On a robot's turning deck, a 21 mm cable bundle comes down from a holder and runs outward into a clamp. This bracket carries the holder and lies under the clamp. With x forward and y left from the turning axis, and heights from the deck, the deck has M5 threads at x = -142 and -70, at y = 63 and y = 88; the clamp shares the pair at 88. The bundle crosses toward it at x = -106, within 45 mm of the deck. The holder has two M5 holes at x = -82 and -68, 145 mm up, and seats on a face at y = 45 that looks toward the axis. An eye bolt with a 25 mm collar stands at x = -137, y = 111. Allow for a level pull of 100 N at the holder, along y, and for spray. One goes into each of 1,500 robots a year.

One bend does the job: a foot on the deck, and an upright whose face lies at y = 45. It is cut by laser from 3 mm S355 and folded, then painted against the spray.

The bundle has to pass through the corner. A window 48 mm wide runs across the bend and ends 66 mm above the deck. It leaves strips of 22 and 38 mm, and these set the thickness. The pull bends them at 100 x 139 / (60 x 3² / 6) = 154 MPa, under half the steel's yield. In DC01 that would be close to the limit.

The foot ends at y = 97, which clears the eye bolt's collar by 1.5 mm. The upright is 194 mm high and narrows from 108 to 48 mm toward the top, where only the holder's two screws need it.

The part in build123d (millimetres):

```python
"""Cable guard.

The part is drawn from the foot's outer edge: its x is 97 less the brief's y, its y is the brief's x, and its z = 0 is the deck.
TABLE_TOP and GUARD_STAY_Z are heights from the robot's mounting face, 380 below the deck.
"""

import math
from collections import namedtuple
from build123d import *

Holes = namedtuple("Holes", "side points d start end kind")  # kind: drill, tap, ream, sink, chamfer, mill, face, or seat (H7)
Strip = namedtuple("Strip", "thickness legs angles outline holes windows")  # holes: (leg, along, across, diameter)


def corners(*points):
    """The outline through anticlockwise corners (u, v, radius)."""
    circles = []
    for before, (u, v, r), after in zip(points[-1:] + points, points, points[1:] + points[:1]):
        back, on = ((Vector(p[0], p[1]) - Vector(u, v)).normalized() for p in (before, after))
        centre = Vector(u, v) + (back + on) * (r / abs(back.cross(on).Z))
        circles.append((centre.X, centre.Y, math.copysign(r, on.cross(back).Z)))
    return circles


CLEAR = {3: 3.4, 4: 4.5, 5: 5.5, 6: 6.6, 8: 9, 10: 11, 12: 13, 16: 18}
SHEET_K = 0.38
TABLE_TOP = 380
CLAMP_AT, CLAMP_PITCH = (-106, 88), 72
TURRET_CLAMP_THREADS = Holes("+Z", [(CLAMP_AT[0] + s * CLAMP_PITCH / 2, CLAMP_AT[1]) for s in (-1, 1)], 5, TABLE_TOP, TABLE_TOP - 12, "tap")
TURRET_GUARD_THREADS = TURRET_CLAMP_THREADS._replace(points=[(x, 63) for x, _ in TURRET_CLAMP_THREADS.points])
GUARD_EDGE, GUARD_STAY_Z = 97, 525  # the edge clears the collar of a DIN 580 M10 eye bolt
GUARD = Strip(3, (46, 188), (90,), [(0, 0, -152, 3), (0, 0, -44, 3), (1, 188, -44, 5), (1, 188, -92, 5), (1, 66, -152, 10)],
              [(0, GUARD_EDGE - y, x, CLEAR[5]) for x, y in TURRET_CLAMP_THREADS.points + TURRET_GUARD_THREADS.points + [(-53, 80)]] + [(1, GUARD_STAY_Z - TABLE_TOP - 6, x, CLEAR[5]) for x in (-82, -68)],
              [[(0, 35, -130, 4), (0, 35, -82, 4), (1, 60, -82, 4), (1, 60, -130, 4)]])
SKETCH_PLANE = {"X": Plane.YZ, "Y": Plane.XZ, "Z": Plane.XY}


def spot(side, point, level):
    """The point at that level along the side's axis."""
    place = list(point[:2])
    place.insert("XYZ".index(side[-1]), level)
    return Vector(*place)


def belt(circles, inset=0.0):
    """Lines and arcs round the circles of an outline: (start, middle or None, end)."""
    circles = [(Vector(u, v), r - inset) for u, v, r in circles]
    normals = []
    for (a, ra), (b, rb) in zip(circles, circles[1:] + circles[:1]):
        normals.append(math.atan2((b - a).Y, (b - a).X) - math.acos((ra - rb) / (b - a).length))
    rim = lambda k, angle: circles[k][0] + Vector(math.cos(angle), math.sin(angle)) * circles[k][1]
    parts = []
    for k, (_, r) in enumerate(circles):
        turn = math.copysign((math.copysign(1, r) * (normals[k] - normals[k - 1])) % math.tau, r)
        parts.append((rim(k, normals[k - 1]), rim(k, normals[k - 1] + turn / 2), rim(k, normals[k])))
        parts.append((rim(k, normals[k]), None, rim((k + 1) % len(circles), normals[k])))
    return parts


def sketch(outline, axis="Z", level=0.0, inset=0.0):
    with BuildSketch(mode=Mode.PRIVATE) as drawn:
        with BuildLine():
            for start, middle, end in belt(outline, inset):
                Line(start, end) if middle is None else ThreePointArc(start, middle, end)
        make_face()
    return Pos(spot(axis, (0, 0), level)) * (SKETCH_PLANE[axis] * drawn.sketch.face())


def bend_allowance(strip, k):
    return math.radians(abs(strip.angles[k])) * strip.thickness * (1 + SHEET_K)


def unrolled(strip, leg, along):
    return along + sum(strip.legs[k] + bend_allowance(strip, k) for k in range(leg))


def leg_place(strip, leg):
    """Where a leg of a folded strip starts; bends have an inside radius of one thickness."""
    place = Location()
    for length, angle in zip(strip.legs[:leg], strip.angles):
        centre = strip.thickness * (2 if angle > 0 else -1)
        place *= Pos(length, 0, centre) * Rot(0, -angle, 0) * Pos(0, 0, -centre)
    return place


def blank(strip):
    def shape(points):
        points = [(unrolled(strip, leg, along), across, r) for leg, along, across, r in points]
        anticlockwise = sum(a[0] * b[1] - a[1] * b[0] for a, b in zip(points, points[1:] + points[:1])) > 0
        return sketch(corners(*points[:: 1 if anticlockwise else -1]))

    with BuildSketch() as flat:
        add(shape(strip.outline))
        for window in strip.windows:
            add(shape(window), mode=Mode.SUBTRACT)
        for leg, along, across, d in strip.holes:
            with Locations((unrolled(strip, leg, along), across)):
                Circle(d / 2, mode=Mode.SUBTRACT)
    return flat.sketch.face()


def folded(strip):
    flat = Solid.extrude(blank(strip), (0, 0, strip.thickness))
    with BuildPart(mode=Mode.PRIVATE) as part:
        for k, length in enumerate(strip.legs):
            leg = (Pos(-unrolled(strip, k, 0), 0, 0) * flat) & Solid.make_box(length, 800, 10, Plane((0, -400, -1)))
            add(leg_place(strip, k) * leg)
            if k < len(strip.angles):
                up = strip.angles[k] > 0
                hinge = Axis((length, 0, strip.thickness * (2 if up else -1)), (0, -1 if up else 1, 0))
                add([leg_place(strip, k) * Solid.revolve(face, abs(strip.angles[k]), hinge) for face in leg.faces().group_by(Axis.X)[-1]])
    return part.part


with BuildPart() as guard:
    add(folded(GUARD))

result = guard.part
```
